A small roller sits inside an upright box tube and keeps a crane carriage from lifting off its beam. One of these pieces on each side holds the roller's bearing in the middle.

Distances start at the bearing's side face.

- Bearing 6200: bore 10 mm, inner ring about 16 mm across. Only this ring may be touched.
- A circlip beside the bearing's outer ring is 1.2 mm thick, and its lugs reach in to 21.8 mm diameter.
- Beyond that, the roller's bore is 25 mm at its narrowest, and it turns.
- The tube's inner wall is at 11.55 mm. Its bolt slot is 14.3 × 10.3 mm, and the bolt may sit 2 mm off its middle.
- An M10 bolt clamps everything with 10 kN. The roller carries 1.3 kN.

320 a year, indoors.

The two ends want different diameters. Toward the bearing the sleeve must be slim, to touch only the inner ring and pass inside the circlip's lugs. Toward the tube it must be wide enough to bridge the slot. A stepped sleeve turned from S235 bar does both, and zinc plating protects it.

The nose is 15 mm in diameter and 3 mm long, so the wide part starts clear of the 1.2 mm circlip. The body is 22 mm in diameter and leaves 1.5 mm all round in the roller's bore. With the bolt 2 mm off the slot's middle, the body still bears about 1.5 mm past the slot's end.

The total length of 11.5 mm fills the gap in a tube of exact size but for 0.05 mm a side, so the sleeves go in and the bolt can hardly squeeze the tube's walls together. But a rolled tube's width may be 0.5 mm out either way: in a narrow one two such sleeves and the bearing, 32 mm together, won't go in, and in a wide one the bolt bends the walls before it clamps. Each lot of tube must therefore be measured before the sleeves are turned, and its narrowest inside width put into the program: their length is half of what the 9 mm bearing leaves of that width, less 0.05 mm. A 14 mm nose would have a face of about 58 mm², but the bearing's own chamfer, at least 0.6 mm, would leave only about 42.5 mm² of contact: 10 kN would give 235 MPa, at which S235 yields. The nose is therefore 15 mm in diameter: that gives about 64 mm² and 156 MPa, and still touches only the inner ring. The bolt must be tightened by torque even so.

CAD program (build123d, mm):

```python
"""Carriage sleeve."""

import math
from collections import namedtuple
from build123d import *

Hollow = namedtuple("Hollow", "w h wall r")  # a box tube
UP = (0, 0, 1)
EAST = (1, 0, 0)
NORTH = (0, 1, 0)
ON, UNDER = (Align.CENTER, Align.CENTER, Align.MIN), (Align.CENTER, Align.CENTER, Align.MAX)
PITCH = {3: 0.5, 4: 0.7, 5: 0.8, 6: 1, 8: 1.25, 10: 1.5, 12: 1.75, 16: 2, 20: 2.5}
SINK = 2.24
BALL_6200 = (10, 30, 9)
UPRIGHT = Hollow(38.1, 50.8, 3, 5)


def frame(origin, z=UP, x=None):
    """The place at origin whose z and x point those ways."""
    z = Vector(z).normalized()
    return Plane(origin, x_dir=x or (EAST if abs(z.X) < 0.9 else NORTH), z_dir=z).location


def outline(points, plane=Plane.XY):
    """A polygon; a corner's third number is its radius."""
    with BuildSketch(plane) as shape:
        turn = sum(a[0] * b[1] - a[1] * b[0] for a, b in zip(points, [*points[1:], points[0]]))
        Polygon(*[p[:2] for p in (points if turn > 0 else points[::-1])], align=None)
        for x, y, r in (p for p in points if len(p) > 2):
            fillet(shape.vertices().sort_by_distance((x, y, 0))[0], r)
    return shape.sketch


def drill(*patterns):
    """Takes the holes out of the part that is being built."""
    for holes in patterns:
        with Locations(*[frame(p, -Vector(holes.along)) for p in holes.points]):
            Cylinder(holes.d / 2, holes.depth, align=UNDER, mode=Mode.SUBTRACT)
            if holes.kind == "blind":
                Cylinder((holes.d - PITCH[holes.d]) / 2, holes.depth + 3 * PITCH[holes.d], align=UNDER, mode=Mode.SUBTRACT)
            if holes.kind == "sunk":
                head = SINK * math.floor(holes.d / 1.1 + 0.01)
                Cone(holes.d / 2, head / 2, (head - holes.d) / 2, align=UNDER, mode=Mode.SUBTRACT)


def step(d, z0, z1, first=0, last=0):
    """One diameter of an outer profile, with a chamfer at its first and its last end; negative chamfers for a bore."""
    return [*([(d - 2 * first, z0)] if first else []), (d, z0 + abs(first)), (d, z1 - abs(last)), *([(d - 2 * last, z1)] if last else [])]


UPRIGHT_INSIDE = UPRIGHT.w - 2 * UPRIGHT.wall  # of a tube of exact size: put in the narrowest width measured in each lot
SLEEVE_PLAY = 0.05  # a side, so that sleeves and bearing go in
CARRIAGE_SLEEVE_L = (UPRIGHT_INSIDE - BALL_6200[2]) / 2 - SLEEVE_PLAY
CARRIAGE_SLEEVE_OUTSIDE = step(15, 0, 3, 0.3) + step(22, 3, CARRIAGE_SLEEVE_L, 0.3, 0.3)  # from the inner ring to the upright's wall, where it spans the slot
PIVOT_HOLE = 10.3
outside = CARRIAGE_SLEEVE_OUTSIDE
inside = step(PIVOT_HOLE, 0, CARRIAGE_SLEEVE_L)
grooves = ()
holes = ()
recesses = ()

inside = inside or [(0, outside[0][1]), (0, outside[-1][1])]
with BuildPart() as part:
    revolve(outline([(d / 2, z) for d, z in [*outside, *inside[::-1]]], Plane.XZ), Axis.Z)
    for groove in grooves:
        revolve(outline([(groove.d / 2, groove.z), (groove.d, groove.z), (groove.d, groove.z + groove.width), (groove.d / 2, groove.z + groove.width)], Plane.XZ), Axis.Z, mode=Mode.SUBTRACT)
    for recess in recesses:
        with Locations((0, 0, recess.z)):
            Cylinder(recess.d / 2, recess.width, align=ON, mode=Mode.SUBTRACT)
    drill(*holes)

result = part.part
```
